- Middle layer of a sealed key panel on a laboratory mixer, between a circuit board and a printed film.
- Positions in mm from the panel's centre. Both neighbours are 282 x 65 with 4 mm corners, and are bonded to it.
- Eight snap domes, 10 across and 0.7 high, stand on the board at x = 4, 71, 90.5 and 110, y = ±8. The film has a hollow 0.5 deep over each, which should just meet the dome.
- Two display windows, 36 x 22 x 1, at (-24, 0) and (42.5, 0), pass through the 0.8 mm board and must end level under the film.
- A rocker switch with a 30 x 16 rim at (-108, -14) passes through all layers.
- A key moves 0.4 and may need 5 N at most; the dome itself takes 3 N.
- Ethanol must not get in from the edges.
- 1,200 a year.

The thickness follows from the neighbours: 0.7 - 0.5 = 0.2 mm brings the film's hollows down to the domes, and 0.8 + 0.2 = 1.0 mm makes the windows level. The 0.2 mm includes the adhesive on the spacer's faces: with 0.05 mm on each, the film itself is 0.1 mm. Polyester film is sold in such gauges and withstands ethanol. A steel-rule die cuts the outline and all openings in one stroke.

Each dome has a 10.6 mm pocket, which locates it with 0.3 mm of play all round.

A sealed pocket would trap air under the finger and stiffen the key. Channels 3 mm wide therefore join the pockets along each row. On their way they open into the cut-out of one window, where a 0.5 mm gap round the window carries the air on. A pressed key's air spreads to the other pockets, while none of this reaches the panel's edge or the rocker's opening, so liquid stays out.

The window cut-outs are 37 x 23 mm and the rocker's is 31 x 17 mm, 0.5 mm clear on each side. Webs of 4 mm or more between neighbouring pockets and cut-outs keep the thin film manageable.

CAD program (CadQuery, mm):

```python
"""Key spacer. The panel's centre is at x = PANEL_X, y = 0."""

import cadquery as cq

PANEL_X, PANEL_W, PANEL_H, PANEL_R = 16, 282, 65, 4
SPACER_T = 0.2
VENT_W = 3
KEY_COLUMNS, KEY_ROWS = (20, 87, 106.5, 126), (8, -8)
KEYS = [(x, y) for x in KEY_COLUMNS for y in KEY_ROWS]
DOME_POCKET = 10.6
DISPLAYS = [(-8, 0), (58.5, 0)]
WINDOW_POCKET = (37, 23)
ROCKER_AT = (-92, -14)
ROCKER_OPENING = (31, 17)


def rounded_plate(width, height, t, radius, at):
    """A plate with rounded corners, standing on XY and centred at a point."""
    return (
        cq.Workplane("XY")
        .box(width, height, t, centered=(True, True, False))
        .edges("|Z")
        .fillet(radius)
        .translate((*at, 0))
    )


def key_layer(t, window):
    """One layer of the membrane key panel, with its openings."""
    layer = rounded_plate(PANEL_W, PANEL_H, t, PANEL_R, (PANEL_X, 0))
    for at in DISPLAYS:
        layer = layer.cut(rounded_plate(*window, t, 1, at))
    return layer.cut(rounded_plate(*ROCKER_OPENING, t, 1, ROCKER_AT))


result = (
    key_layer(SPACER_T, WINDOW_POCKET)
    .pushPoints(KEYS)
    .circle(DOME_POCKET / 2)
    .cutBlind(SPACER_T)
    # a pressed key's air spreads to the other pockets
    .pushPoints([((KEY_COLUMNS[0] + KEY_COLUMNS[-1]) / 2, y) for y in KEY_ROWS])
    .rect(KEY_COLUMNS[-1] - KEY_COLUMNS[0], VENT_W)
    .cutBlind(SPACER_T)
)
```
